The robot's top, a formed ABS shell that carries screen and sensors, weighs about 7 kg and is held by four level screws. Van jolts of 5 g put some 86 N on each. This fitting links the shell to the frame at the right rear; 120 a year.

Datum: an M5 thread in the outer face of an upright steel tab, 24 wide and 5 thick, which ends 10 above the thread. The shell ends 11.5 outboard of the datum, where a separate shoulder cover, fitted after the screw, carries on. At that edge the shell's underside lies 25 above the datum and slopes down to the rear at 32°; from 6 behind the thread it levels off through a radius of 43. Going inboard, it curves up through a radius of 29 into a wall 15.5 inboard, and so passes 29 above the datum itself. The shell is lowered on from above, and its screw is then driven from the right. Nothing may be seen from above.

The shell comes down past the tab, so the clip has a leg that slides along the tab's outer face and a head that reaches inboard over the tab's end, with 3 to spare.

The leg is 24 wide and 7 thick, with a 5.5 hole for the M5 screw. A sideways jolt acts about 35 above the screw and bends it there with 86 × 35/151 = 20 MPa, which PA12 bears.

The head is 25 deep. Its upper face follows the shell's underside, slope and radius alike, and is bonded to it. Following the radius up towards the wall adds bond area and keeps the clip from sliding sideways. Carried on to the wall, it would thin out to a feather edge that breaks off, so it ends in a blunt land about 3 wide.

That face curves in two directions. Powder printing makes it without a tool.

The model, in FreeCAD:

```python
"""Right deck clip, drawn where it stands in the robot: x points to the rear, y to the right and z up. The brief's datum lies at CLIP_AT."""

import math
import FreeCAD as App
import Part
from FreeCAD import Vector

CLEAR = {3: 3.4, 4: 4.5, 5: 5.5, 6: 6.6, 8: 9}
WALL = 3
BOND = 0.05
LEDGE_Z, SCOOP_Y, SCOOP_X, SCOOP_ANGLE, SCOOP_R, SCOOP_FOOT_R = 782, 200, 280, 32, 26, 40
TUBE = 25
RAIL_Y = 225
BAR_RAILS_X = (236, 290)
CLIP_AT = (sum(BAR_RAILS_X) / 2, RAIL_Y - TUBE / 2, 764)
CLIP_T = 7
CLIP_LAND, CLIP_RISE = 3, 14  # the top shell's clips end in a blunt land: its width, and on the deck clips its height over the scoop's ramp


def tan(a):
    return math.tan(math.radians(a))


def scoop(depth):
    y = SCOOP_Y - depth
    r = SCOOP_FOOT_R + depth
    a = math.radians(SCOOP_ANGLE)
    down = Vector(-math.sin(a), 0, -math.cos(a))
    half_down = Vector(-math.sin(a / 2), 0, -math.cos(a / 2))
    centre = Vector(SCOOP_X + SCOOP_FOOT_R * tan(SCOOP_ANGLE / 2), y, LEDGE_Z + SCOOP_FOOT_R)
    ramp_top = Vector(SCOOP_X - 200, y, LEDGE_Z + 200 * tan(SCOOP_ANGLE)) + down * depth
    ramp_foot = centre + down * r
    ledge_start = centre + Vector(0, 0, -r)
    ledge_end = Vector(600, y, LEDGE_Z - depth)
    side = Part.Wire([
        Part.LineSegment(ramp_top, ramp_foot).toShape(),
        Part.Arc(ramp_foot, centre + half_down * r, ledge_start).toShape(),
        Part.LineSegment(ledge_start, ledge_end).toShape(),
        Part.LineSegment(ledge_end, Vector(600, y, 1000)).toShape(),
        Part.LineSegment(Vector(600, y, 1000), Vector(ramp_top.x, y, 1000)).toShape(),
        Part.LineSegment(Vector(ramp_top.x, y, 1000), ramp_top).toShape(),
    ])
    form = Part.Face(side).extrude(Vector(0, 400 - y, 0))
    edges = [e for e in form.Edges
             if e.CenterOfMass.y < y + 0.01 and e.CenterOfMass.z < 900 and e.CenterOfMass.x < 590]
    return form.makeFillet(SCOOP_R + depth, edges)


def make_right_deck_clip():
    """Bonded under the top shell. Its screw is reached from the side, with the shoulder cover off."""
    x, y, z = CLIP_AT
    inner = y - 12 - CLIP_LAND
    x0 = x - 12
    r = 2
    bend_start = Vector(x0, y, z + 13 - r)
    bend_mid = Vector(x0, y - r + r * math.sqrt(0.5), z + 13 - r + r * math.sqrt(0.5))
    bend_end = Vector(x0, y - r, z + 13)
    outline = [
        bend_end,
        Vector(x0, inner, z + 13),
        Vector(x0, inner, 830),
        Vector(x0, y + 10, 830),
        Vector(x0, y + 10, z + 13),
        Vector(x0, y + CLIP_T, z + 10),
        Vector(x0, y + CLIP_T, z - 10),
        Vector(x0, y, z - 10),
        bend_start,
    ]
    edges = [Part.Arc(bend_start, bend_mid, bend_end).toShape()]
    edges += [Part.LineSegment(p, q).toShape() for p, q in zip(outline, outline[1:])]
    clip = Part.Face(Part.Wire(edges)).extrude(Vector(24, 0, 0))

    land = [Vector(u, 0, LEDGE_Z + CLIP_RISE + (SCOOP_X - u) * tan(SCOOP_ANGLE)) for u in (x + 20, x - 20)]
    start = Vector(x - 20, 0, 0)
    below_land = Part.Face(Part.makePolygon([start, Vector(x + 20, 0, 0), *land, start])).extrude(Vector(0, 400, 0))
    clip = clip.common(below_land)

    clip = clip.cut(scoop(WALL).translated(Vector(0, 0, -2 * BOND)))
    return clip.cut(Part.makeCylinder(CLEAR[5] / 2, CLIP_T + 2, Vector(x, y - 1, z), Vector(0, 1, 0)))


result = make_right_deck_clip()
Part.show(result)
```
